Under the root of a jib arm, a short post passes the push of two support wheels into a brace. Take the middle of the post's lower end as datum, x away from the pillar and z up.

1. The arm above is a 90 mm square steel tube; its underside lies at z = 340.
2. A 45 mm square brace meets the post's outer face, x = 45, with its middle at z = 26. It rises away from the pillar at 12.9°.
3. A 15 mm steel plate carries the wheels. It enters from the pillar's side between z = 0 and 15, with a tongue 80 mm wide that runs in to x = 40.
4. The wheels push away from the pillar with 9.3 kN at z = 40.5.
5. Damp and grit mustn't collect inside. Yearly need: 200.

This post is mostly a joint: an arm, a brace and a plate meet on it within 340 mm. Square hollow section 90 × 4 in S355 matches the arm's width, so its side walls stand under the arm's. Sawing gives the length.

The wheels push about 25 mm above the brace's line, taken at the post's middle. That makes 0.23 kN m, or 6 MPa on 36,000 mm³, so stress doesn't set the section.

The foot needs one cut: a notch 15 mm high and 8 mm deep across the wall that faces the pillar. It takes away the 4 mm wall and the whole of the 8 mm corner radius, so the tongue slides in between straight side walls. Welded all round, the plate then feeds its push into those walls and closes the foot.

The model, in OpenSCAD:

```openscad
// Upright. From its foot; the notched wall, at +z, faces the pillar.

$fn = 96;

CHORD = [90, 4];
UPRIGHT_L = 340;
YOKE_T = 15;
FOOT_NOTCH = 8;

eps = 0.01;


module rounded_square(side, r) {
    offset(r = r) square(side - 2 * r, center = true);
}

// Square hollow section along x.
module hollow_bar(section, x0, x1) {
    side = section[0];
    wall = section[1];
    translate([x0, 0, 0])
        rotate([90, 0, 90])
            linear_extrude(height = x1 - x0)
                difference() {
                    rounded_square(side, 2 * wall);
                    rounded_square(side - 2 * wall, wall);
                }
}

module upright() {
    difference() {
        hollow_bar(CHORD, 0, UPRIGHT_L);
        translate([-eps, -CHORD[0] / 2 - eps, CHORD[0] / 2 - FOOT_NOTCH])
            cube([YOKE_T + eps, CHORD[0] + 2 * eps, FOOT_NOTCH + eps]);
    }
}

upright();
```
